When the dust container of a robot vacuum is carried to the bin, its inlet must close by itself so that nothing falls out. The inlet is an opening 71 × 13 mm in an upright wall 2.2 mm thick, its lower edge 2.3 mm above the chamber's floor. Three 2.4 mm holes, 25 mm apart, lie 10.5 mm above the opening's upper edge, the middle one on its centre line. Air enters from outside with up to 2,000 Pa of suction behind it, carrying grit and hair, and has to swing the part into the chamber. The container is rinsed with water. 50,000 are used a year.

A hinged door would need a pin and a spring that hair can jam. A single sheet of silicone is its own hinge and closes by its own weight and springiness.

It is 76 mm wide and 28 mm high, so it overlaps the opening by 2.5 mm at the sides and 1.5 mm below, and still hangs 0.8 mm clear of the floor. It is 1 mm thick. With a modulus of about 2 MPa, bending it open by 75° takes an estimated 100 Pa or so over the opening, a small loss out of 2,000.

Three pegs near its upper edge hold it. They are 2.7 mm thick in 2.4 mm holes, so they also seal. Their tapered heads, 3.4 mm across at the root, are pulled through from inside and spring out in front of the wall. By itself a head would leave nothing to pull it by: it is 1.5 mm long and jams 0.4 mm into its hole, 1.8 mm short of the wall's front. So each head has a tail on its tip, 15 mm long, which narrows from 2 mm to 1.7 mm. The tail is wetted and threaded through the hole, where 13 mm of it stands out in front to be gripped; it is pulled, and cut off at the head. The flap can be pressed in a simple two-part mould and replaced with no tool but scissors.

The part in CadQuery (millimetres):

```python
"""Inlet flap, drawn where it sits in the robot: x points ahead, and z is up from the ground under the robot's middle.
The wall's front is at x = -38, the chamber's floor at z = 27.2 and the opening's middle at z = 36.
THROAT_W and THROAT_H are the air duct's outside, 5 mm more than the opening each way."""

import cadquery as cq

DRAFT = 0.6
THROAT_Z = 36
THROAT_W = 76
THROAT_H = 18
BIN_X = -38
BIN_WALL = 2.2
FLAP_PEGS = (-25, 0, 25)
FLAP_PEG_Z = 53


FLAP_X = BIN_X - BIN_WALL - 0.25
FLAP_Z = (THROAT_Z - THROAT_H / 2 + 1, FLAP_PEG_Z + 3)


def front_view(x):
    return cq.Workplane("YZ", origin=(x, 0, 0))


def make_inlet_flap():
    flap = (
        front_view(FLAP_X)
        .center(0, sum(FLAP_Z) / 2)
        .rect(THROAT_W, FLAP_Z[1] - FLAP_Z[0])
        .extrude(-1)
        .edges("|X")
        .fillet(3)
    )
    pegs = [(y, FLAP_PEG_Z) for y in FLAP_PEGS]
    shanks = front_view(FLAP_X).pushPoints(pegs).circle(2.7 / 2).extrude(BIN_X - FLAP_X)
    heads = front_view(BIN_X).pushPoints(pegs).circle(3.4 / 2).extrude(1.5, taper=25)  # heads, pulled through the wall
    tails = front_view(BIN_X + 1).pushPoints(pegs).circle(2 / 2).extrude(15.5, taper=DRAFT)  # tails to pull them by, rooted in the heads; cut off once the flap is fitted
    return flap.union(shanks).union(heads).union(tails)


result = make_inlet_flap()
```
